This body is the tilting hand of a heavy robot. It carries the tool axis's reducer and the gears that drive it. 300 a year.

Datum: the wrist centre, tool ahead.
- Reducer: seat 176 mm ahead, spigot 140 mm, 28 mm deep.
- Far side: pivot bearing 60 × 85 × 13 at 61 to 74 mm, then an 8 mm seal of the same diameters. Two gears, 142 and 94 mm across, turn at 87 to 101 mm, the second 114 mm ahead. Their ends reach 121 mm. The second gear's bearing sleeve has a 57 mm spigot and seats at 76 mm.
- Near side: a drive plate at 100 mm with a mortise 10 mm deep, 41 mm long, 120 narrowing to 88 mm wide, starting 112 mm ahead.
- Gear cover: 4.76 mm sheet on a gasket, held by 11 M5 screws.
- Zeroing: a finger that bridges the reducer sits 91 mm from the tool axis, 30° from straight down toward the far side, on two M5 screws and two 4 mm dowels. For the tilt, an 8 mm blade lies in a notch in the far side's inner rim, straight behind the pivot.
- Grease: four M10 × 1 plugs, two for the gear case and two for the bevel gears' room.

The 110 mm wrist neck must clear at ±125° of tilt. Stay within 170 mm of the forearm's axis. The plate brings 2,700 Nm, and the pivot bearing takes 12.6 kN. Each kilogram costs the shoulder 24 Nm of the 90 it has left. Inside is grease, outside coolant mist.

Weight rules here, and the shape is a hollow fork side with a barrel. Sand-cast A356, aged to T6, gives both with two cores: one for the bevel gears' room, one for the gear case.

The barrel is 176 mm across. Bored 140 mm for the reducer, it keeps 18 mm of wall. The gear case follows the two gears with 3 mm of air and an 11 mm wall, and ends at 122 mm, just past the gear ends. Its floor is 22 mm thick where the pivot bearing sits. That bore is 0.03 mm over the outer ring, so the ring can slide and the bearing is not forced sideways.

Towards the plate the body ends in a fitted tenon. Its flanks lean 21°, so their push acts only 108 mm from the pivot's axis: 2,700 Nm makes 25 kN, or about 116 MPa on the 22.5 × 9.5 mm of straight flank that bears. Sand-cast A356-T6 yields at about 165 MPa, so the tenon holds. Six M10 screws draw it home.

Two hollows of 119 mm in the barrel's back leave the neck 4.5 mm at each end of the tilt. The main bores and faces are milled from three sides; the zero finger's seat and the four grease ports take five more directions. The outside is painted.

The part in build123d (millimetres):

```python
"""Tilting housing."""

import functools
import math
from dataclasses import dataclass
from build123d import *

X, Y, Z = Vector(1, 0, 0), Vector(0, 1, 0), Vector(0, 0, 1)
PITCH = {3: 0.5, 4: 0.7, 5: 0.8, 6: 1, 8: 1.25, 10: 1.5, 12: 1.75, 16: 2}  # ISO 261


def frame(origin, z, x):
    return Location(Plane(origin=origin, x_dir=x, z_dir=z))


def point(place, x=0, y=0, z=0):
    return Vector(*(round(v, 6) for v in (place * Pos(x, y, z)).position))


def way(place, x=0, y=0, z=0):
    return Vector(*(round(v, 9) for v in (place * Pos(x, y, z)).position - place.position))


def polar(radius, angle):
    return radius * math.cos(math.radians(angle)), radius * math.sin(math.radians(angle))


def ring(circle, count, first=0, without=()):
    return [polar(circle / 2, first + 360 * k / count) for k in range(count) if k not in without]


def steps(start, *lands):
    """Corners (diameter, z) of a stepped shaft or bore; a land is (diameter, where it ends)."""
    starts = [start, *(end for _, end in lands)]
    return [corner for (d, end), z in zip(lands, starts) for corner in ((d, z), (d, end))]


@dataclass
class Holes:
    """Like holes. They start at the mouths and run against out; over a mouth lies a counterbore of diameter seat and height rise."""
    name: str
    mouths: list
    out: Vector
    d: float
    depth: float
    kind: str = "drill"  # drill, tap or ream
    through: bool = True
    seat: float = 0
    rise: float = 0
    fine: float = 0  # pitch of a fine thread

    @property
    def pitch(self):
        return self.fine or PITCH[self.d]

    @property
    def drill(self):
        return round(self.d - self.pitch, 1) if self.kind == "tap" else self.d - 0.1 * (self.kind == "ream")

    @property
    def drill_depth(self):
        if self.through or self.kind == "drill":
            return self.depth
        return self.depth + (2 * self.pitch if self.kind == "tap" else 1)


def holes_on(name, face, spots, *sizes, **more):
    return Holes(name, [point(face, *spot) for spot in spots], way(face, z=1), *sizes, **more)


@dataclass
class Screws:
    """Like screws through a part of thickness grip, which lies on the joint face; the heads are on the face's +z side."""
    name: str
    face: Location
    spots: list
    size: int
    length: int
    grip: float
    seat: float = 0  # counterbore
    rise: float = 0
    standard: str = "ISO4762"
    washer: tuple = (0, 0, 0)  # diameter, hole, thickness

    def places(self):
        return [self.face * Pos(x, y, self.grip + self.washer[2]) for x, y in self.spots]

    def clearance(self, piece):
        d = {3: 3.4, 4: 4.5, 5: 5.5, 6: 6.6, 8: 9, 10: 11, 12: 13.5, 16: 17.5}[self.size]  # ISO 273
        return holes_on(self.name, piece.inverse() * self.face * Pos(0, 0, self.grip), self.spots, d, self.grip, seat=self.seat, rise=self.rise)

    def tapped(self, piece, wall=0, **more):
        depth = wall or math.ceil(self.length - self.grip - self.washer[2] + 1.6 * PITCH[self.size])
        return holes_on(self.name, piece.inverse() * self.face, self.spots, self.size, depth, "tap", bool(wall), **more)


FLOAT = 0.03
SQUEEZED = 0.8  # what is left of an O-ring's cord or a gasket's thickness
EDGE = 0.5  # chamfer round the tenon's end
LEAD_IN = 1  # lead-in on the bores of castings
DRAFT = 1.5
SLOPE = math.tan(math.radians(DRAFT))
STOCK = 4  # left on castings for machining
J2_AHEAD, J2_HEIGHT = 340, 660
ARM_LENGTH, ARM_LEAN = 1075, 46
ELBOW_OFFSET = 280
FOREARM_REACH = 1225
BEARING_60_WIDE = (60, 85, 13)
FINGER_DOWEL = (4, 14)
WASHER_10 = (20, 10.5, 2)
PORT_D = 10
PORT_PITCH = 1
PORT_DEPTH, DUCT_D = 12, 6  # in a thick wall, a drilled duct goes on from the plug's thread
WRIST_MODULE = 2
IDLER_TEETH, CROSS_TEETH = 69, 45
CROSS_AHEAD = WRIST_MODULE * (IDLER_TEETH + CROSS_TEETH) / 2
J4_OUTPUT = 77
J6_SPIGOT = 140
GASKET = 1
GASKET_GAP = SQUEEZED * GASKET
ARM_Y = -160
J2_LUG_ANGLES = (-5, 195)
J3_LUG_ANGLE = 125
NOTCH_WIDTH = 8
NOTCH_DEPTH = 7
NOTCH_LENGTH = 14
ZERO_ANGLE = {1: 150, 2: J2_LUG_ANGLES[0], 3: J3_LUG_ANGLE, 4: 240, 5: 180, 6: 210}
FINGER_WIDTH = 24
FINGER_FOOT = 33
FINGER_SHEET = 6.35
FINGER_RISE = 3
FINGER_HOLES, FINGER_DOWELS, FINGER_DOWEL_DEPTH = [(-8, -4), (-25, 4)], [(-8, 6), (-25, -6)], 8
GEARBOX_BACK, GEARBOX_LENGTH = 158, 142
FOREARM_LENGTH = 635
DRUM_D = 222
WRIST_BACK = FOREARM_REACH - GEARBOX_BACK - GEARBOX_LENGTH - FOREARM_LENGTH - J4_OUTPUT
BARREL_D = 176
SIDE_FACE = 100
SLEEVE_D = 57
CHEEK_FLOOR = 84
CROSS_SEAT = 76
BARREL_FACE = 176
BARREL_OUTSIDE = [(22, 80), (BARREL_D, 112), (BARREL_D, BARREL_FACE)]
J5_RANGE, NECK_RELIEF, RELIEF_PORT_AT = 125, 119, 102  # hollows in the barrel's back take the neck at each end of J5's range
CHEEK_R, CHEEK_WALL, CHEEK_INNER, CHEEK_OUTER, CROSS_BOSS_D = (85, 61), 11, 62, 122, 72  # gear case
COVER_SHEET = 4.76
SIDE_PAD = (108, 159, 66)  # from, to, half height
TENON = [(112, -60), (153, -44), (153, 44), (112, 60)]
TENON_CORNER = 10
TENON_DEPTH = 10
TENON_RELIEF = 0.5
TENON_END = SIDE_FACE + TENON_DEPTH
SIDEWAYS = frame((0, 0, 0), -Y, X)  # z toward the drive plate, y up
FARWAYS = frame((0, 0, 0), Y, X)
FORWARD = frame((0, 0, 0), X, Z)
SHOULDER = Pos(J2_AHEAD, 0, J2_HEIGHT) * SIDEWAYS
ARM = SHOULDER * Pos(0, 0, -ARM_Y) * Rot(0, 0, 90 + ARM_LEAN)
ELBOW = Pos(point(ARM, ARM_LENGTH, 0, ARM_Y))
GEARBOX = Pos(GEARBOX_BACK, 0, ELBOW_OFFSET) * FORWARD  # from the elbow
GEARS = ELBOW * GEARBOX
FOREARM = GEARS * Pos(0, 0, GEARBOX_LENGTH)
J4_REDUCER = FOREARM * Pos(0, 0, FOREARM_LENGTH)
WRIST = ELBOW * Pos(FOREARM_REACH, 0, ELBOW_OFFSET)
NEAR = WRIST * SIDEWAYS
FAR = WRIST * FARWAYS
CROSS = FAR * Pos(CROSS_AHEAD, 0, 0)
J6_BEVEL = WRIST * frame((CROSS_AHEAD, 0, 0), X, -Y)
J6_REDUCER = J6_BEVEL * Pos(0, 0, BARREL_FACE - CROSS_AHEAD)
FINGERS = {axis: face * Rot(0, 0, ZERO_ANGLE[axis]) * Pos(d / 2 + FINGER_RISE, 0) * FORWARD for axis, face, d in ((4, J4_REDUCER, DRUM_D), (6, WRIST * FORWARD * Pos(0, 0, BARREL_FACE), BARREL_D))}
SIDE_SCREWS = Screws("Side tongue screw", NEAR * Pos(0, 0, TENON_END), [(x, y) for x in (122, 143) for y in (-27, 0, 27)], 10, 40, 14, 22, 3, washer=WASHER_10)
CROSS_SCREWS = Screws("Cross sleeve screw", CROSS * Pos(0, 0, CROSS_SEAT), ring(70, 4, 45), 5, 16, 2.8, 9.5, 5.2)
COVER_ARCS = [(0, CHEEK_R[0], (78, 129, 180, 231, 282)), (CROSS_AHEAD / 2, sum(CHEEK_R) / 2, (-78, 78)), (CROSS_AHEAD, CHEEK_R[1], (-78, -28, 28, 78))]
COVER_SPOTS = [(at + x, y) for at, r, angles in COVER_ARCS for x, y in (polar(r - CHEEK_WALL / 2, a) for a in angles)]
COVER_SCREWS = Screws("Gear cover screw", FAR * Pos(0, 0, CHEEK_OUTER), COVER_SPOTS, 5, 16, COVER_SHEET + GASKET_GAP)
J6_CASE_SCREWS = Screws("J6 case screw", J6_REDUCER, ring(158, 12, 15), 8, 35, 18, 14, 9)
FINGER_SCREWS = {axis: Screws("Finger screw", place, FINGER_HOLES, 5, 16, FINGER_SHEET) for axis, place in FINGERS.items()}
NECK_RELIEFS = [Rot(turn, 0, 0) * Rot(0, J5_RANGE - 90, 0) for turn in (0, 180)]  # z along the neck, x toward the barrel
TILT_PORTS = [
    *((FARWAYS * Rot(0, 0, angle) * frame((CHEEK_R[0], 0, (CHEEK_FLOOR + CHEEK_OUTER) / 2), X, Z), CHEEK_WALL) for angle in (-103, 103)),
    *((relief * frame((NECK_RELIEF / 2, 0, RELIEF_PORT_AT), -X, Y), 35) for relief in NECK_RELIEFS),  # vent and inlet of J6, into the bevels' room
]


def rounded(outline, radii, plane=Plane.XY):
    """A polygon with one radius, or one for each corner."""
    radii = radii if isinstance(radii, (list, tuple)) else [radii] * len(outline)
    clockwise = sum(a[0] * b[1] - b[0] * a[1] for a, b in zip(outline, outline[1:] + outline[:1])) < 0
    with BuildSketch(plane) as sketch:
        Polygon(*(outline[::-1] if clockwise else outline), align=None)
        for corner, radius in zip(outline, radii):
            if radius:
                fillet(sketch.vertices().sort_by_distance((*corner, 0))[0], radius)
    return sketch.sketch


def round_body(outside, radii=0):
    """A solid about Z through corners (diameter, z), blended by a radius at each."""
    outline = [(d / 2, z) for d, z in outside]
    outline += [(0, z) for d, z in (outside[-1], outside[0]) if d]
    with BuildPart() as body:
        revolve(rounded(outline, radii, Plane.XZ), Axis.Z)
    return body.part


def oval(radii, apart):
    """Two circles along X and their tangents."""
    angle = math.degrees(math.acos((radii[0] - radii[1]) / apart))
    (x0, y0), (x1, y1) = polar(radii[0], angle), polar(radii[1], angle)
    with BuildSketch() as sketch:
        with BuildLine():
            ThreePointArc((x0, y0), (-radii[0], 0), (x0, -y0))
            Line((x0, -y0), (apart + x1, -y1))
            ThreePointArc((apart + x1, -y1), (apart + radii[1], 0), (apart + x1, y1))
            Line((apart + x1, y1), (x0, y0))
        make_face()
    return sketch.sketch


def lozenge(length, width, radius):
    """A pad's outline whose ends fall away from the parting, y = 0."""
    x, y = length / 2, width / 2
    end = x - y * SLOPE
    return rounded([(-x, 0), (-end, -y), (end, -y), (x, 0), (end, y), (-end, y)], 2 * [0, radius, radius])


def blend(body, radius):
    """Adds a cast body to the part being built, with a fillet all round its root."""
    add(body)
    fillet(edges(Select.NEW), radius)


def drill(*tables):
    """Cuts tables of holes in the part being built."""
    tools = []
    for holes in tables:
        top = holes.rise + 0.5
        if holes.through:
            shape = steps(-holes.depth - 0.5, (holes.d, 0))
        else:
            core = [(holes.drill, -holes.depth)] * (holes.kind == "tap")
            shape = [(0, -holes.drill_depth - 0.3 * holes.drill), *steps(-holes.drill_depth, *core, (holes.d, 0))]
        shape += steps(0, (holes.seat or holes.d, top))
        tool = round_body(list(dict.fromkeys(shape)))
        tools += [Location(Plane(mouth, z_dir=holes.out)) * tool for mouth in holes.mouths]
    add(tools, mode=Mode.SUBTRACT)


def lead_ins(lands):
    """Diameter and depth of the mouths that are chamfered: all but those of narrow steps."""
    return [(d, top) for (d, _), (wider, top) in zip(lands, [(math.inf, 0), *lands]) if wider - d > 10]


def bore(face, lands):
    """Cuts a stepped bore, lands (diameter, depth), down from a face."""
    shape, top = [(lands[0][0] + 2 * LEAD_IN, STOCK)], 0
    for d, depth in lands:
        mouth = [(d + 2 * LEAD_IN, -top), (d, -top - LEAD_IN)] if (d, top) in lead_ins(lands) else [(d, -top)]
        shape += [*mouth, (d, -depth)]
        top = depth
    add(face * round_body(shape[::-1]), mode=Mode.SUBTRACT)


def port_holes(ports, **more):
    return [holes_on("Grease port", place, [(0, 0)], PORT_D, wall, "tap", fine=PORT_PITCH, **more) for place, wall in ports]


def duct_holes(ports):
    return [holes for place, wall in ports for holes in (*port_holes([(place, PORT_DEPTH)], through=False), holes_on("Grease duct", place, [(0, 0)], DUCT_D, wall))]


def notch_at(axis, radius, z, turn=0):
    """Where a zero notch cuts the rim of a face; x points outward."""
    return Rot(0, 0, ZERO_ANGLE[axis] + turn) * Pos(radius, 0, z)


def notch(*places):
    for place in places:
        with BuildSketch(Plane(place).offset(-NOTCH_LENGTH)) as slot:
            with Locations((NOTCH_DEPTH, 0)):
                SlotOverall(4 * NOTCH_DEPTH, NOTCH_WIDTH)
        extrude(slot.sketch, NOTCH_LENGTH + 2 * STOCK, mode=Mode.SUBTRACT)


def finger_pad(stock=0, beyond=0):
    """The seat of a zero finger; its flanks are flat enough to leave the sand."""
    half, length = FINGER_WIDTH / 2, FINGER_FOOT + 1
    with BuildPart() as seat:
        for z in (-3 * FINGER_RISE, stock):
            with BuildSketch(Plane((beyond, 0, z))):
                Rectangle(beyond + length - z / 5, 2 * (half - 2 * z), align=(Align.MAX, Align.CENTER))
        loft(ruled=True)
    return seat.part


def finger_holes(axis, piece):
    return [FINGER_SCREWS[axis].tapped(piece), holes_on("Finger dowel", piece.inverse() * FINGERS[axis], FINGER_DOWELS, FINGER_DOWEL[0], FINGER_DOWEL_DEPTH, "ream", False)]


def ridged(outline, start, end):
    """A block along Z whose ends fall away from the parting, y = 0."""
    reach = 200
    with BuildPart() as block:
        extrude(Pos(0, 0, start) * outline, end - start)
        roof = [(0, start), (reach, start + reach * SLOPE), (reach, end - reach * SLOPE), (0, end), (-reach, end - reach * SLOPE), (-reach, start + reach * SLOPE)]
        extrude(rounded(roof, 0, Plane.YZ), reach, both=True, mode=Mode.INTERSECT)
    return block.part


BARREL_BORES = [(J6_SPIGOT, 30)]
CROSS_BORES = [(85, CHEEK_FLOOR - CROSS_SEAT), (SLEEVE_D, 54)]
SUPPORT_BORE = [(BEARING_60_WIDE[1] + FLOAT, CHEEK_FLOOR - CHEEK_INNER + 1)]
TILT_HOLES = [
    *(screws.tapped(WRIST) for screws in (J6_CASE_SCREWS, SIDE_SCREWS, CROSS_SCREWS, COVER_SCREWS)),
    *finger_holes(6, WRIST),
    *port_holes(TILT_PORTS[:2]),
    *duct_holes(TILT_PORTS[2:]),
]
CHEEK_NOTCH = SIDEWAYS * notch_at(5, CHEEK_R[0], -CHEEK_INNER)


def side_pad_outline():
    start, end, half = SIDE_PAD
    return Pos((start + end) / 2, 0) * lozenge(end - start, 2 * half, 12)


def tenon_outline(wider=0):
    with BuildSketch() as sketch:
        add(rounded(TENON, TENON_CORNER))
        if wider:
            offset(amount=wider)
    return sketch.sketch


@functools.cache
def tilt_skin():
    with BuildPart() as skin:
        add(FARWAYS * ridged(oval(CHEEK_R, CROSS_AHEAD), CHEEK_INNER, CHEEK_OUTER + STOCK + 1))
        blend(FARWAYS * Pos(CROSS_AHEAD, 0) * round_body([(0, -30), (CROSS_BOSS_D, -10), (CROSS_BOSS_D, 48), (CROSS_BOSS_D + 24, CHEEK_INNER + 6)], [0, 14, 10]), 5)
        add(FORWARD * round_body([(0, BARREL_OUTSIDE[0][1] - 1), *BARREL_OUTSIDE], [0, 0, 16, 0]))
        add(SIDEWAYS * ridged(side_pad_outline(), 10, TENON_END + STOCK + 1))
        add(WRIST.inverse() * FINGERS[6] * finger_pad())
        add([relief * Solid.make_cylinder(NECK_RELIEF / 2, WRIST_BACK) for relief in NECK_RELIEFS], mode=Mode.SUBTRACT)
    return skin.part


@functools.cache
def tilt_rooms():
    with BuildPart() as bevels:
        add(FORWARD * round_body([*steps(CROSS_AHEAD, (66, BARREL_FACE - 30 + STOCK), (J6_SPIGOT - 2 * STOCK, BARREL_FACE + 70)), (0, BARREL_FACE + 74)], [8]))
        add(FARWAYS * Pos(CROSS_AHEAD, 0) * round_body(steps(8, (SLEEVE_D + 2, 32)), [4]))
    gears = ridged(oval([r - CHEEK_WALL for r in CHEEK_R], CROSS_AHEAD), CHEEK_FLOOR - 10, CHEEK_OUTER + 50).split(Plane.XY.offset(CHEEK_FLOOR))
    return [bevels.part, FARWAYS * gears]


with BuildPart() as housing:
    add(tilt_skin())
    add(tilt_rooms(), mode=Mode.SUBTRACT)
    split(bisect_by=Plane(FARWAYS).offset(CHEEK_OUTER), keep=Keep.BOTTOM)
    split(bisect_by=Plane(SIDEWAYS).offset(SIDE_FACE - TENON_RELIEF), keep=Keep.BOTTOM)
    extrude(SIDEWAYS * Pos(0, 0, TENON_END) * tenon_outline(), -TENON_DEPTH - TENON_RELIEF)
    chamfer(housing.faces().sort_by(Axis.Y)[0].edges(), EDGE)
    bore(FORWARD * Pos(0, 0, BARREL_FACE), BARREL_BORES)
    bore(FARWAYS * Pos(CROSS_AHEAD, 0, CHEEK_FLOOR), CROSS_BORES)
    bore(FARWAYS * Pos(0, 0, CHEEK_FLOOR), SUPPORT_BORE)
    notch(CHEEK_NOTCH)
    drill(*TILT_HOLES)

result = housing.part
```
